Two springs press a robot's drive wheels onto the rail. Each is held on a threaded M10 rod by a lock nut, 16 mm across flats. Please design the part between nut and spring.

The spring is 35 mm outside, wound from 4 mm wire, so 27 mm inside. It is 56 mm long when free and is drawn up to 34 mm, where it pushes with 550 N. The technician turns the nut against your part under that load, and backs it off again to take the robot from the rail. The spring must stay central on the rod as long as it is compressed. The place is open to dust and drips. Quantity: 200 a year.

The load is light: under the nut the pressure is about 550 / 114 = 5 MPa. So I turn the part from 6061 bar and anodise it against the damp.

A flange of 35 mm covers the whole coil and is 7 mm thick. A spigot of 26 mm enters the spring by 4 mm with 0.5 mm of play all round, and keeps it central while the nut is turned. Its end is chamfered to 24 mm, so that the coil finds it as the nut is run on.

The bore is 10.5 mm and slips over the M10 thread. The part is turned from the spigot end, parted off, then faced and given a 0.5 mm chamfer on the nut's side.

The model, in build123d:

```python
"""Spring seat."""

import functools
from build123d import *

SPRING_D = 35
SPRING_WIRE = 4
SEAT_T = 7


def turned(*profile, mode=Mode.ADD):
    """Revolves a profile of (diameter, z) about z."""
    with BuildSketch(Plane.XZ, mode=Mode.PRIVATE) as half:
        Polygon(*[(d / 2, z) for d, z in profile], align=None)
    revolve(half.sketch, Axis.Z, mode=mode)


SEAT_SPIGOT = SPRING_D - 2 * SPRING_WIRE - 1
SEAT_PROFILE = [(10.5, -4), (SEAT_SPIGOT - 2, -4), (SEAT_SPIGOT, -3), (SEAT_SPIGOT, 0), (SPRING_D, 0), (SPRING_D, SEAT_T - 0.5), (SPRING_D - 1, SEAT_T), (10.5, SEAT_T)]


@functools.cache
def make_spring_seat():
    with BuildPart() as seat:
        turned(*SEAT_PROFILE)
    return seat.part


result = make_spring_seat()
```
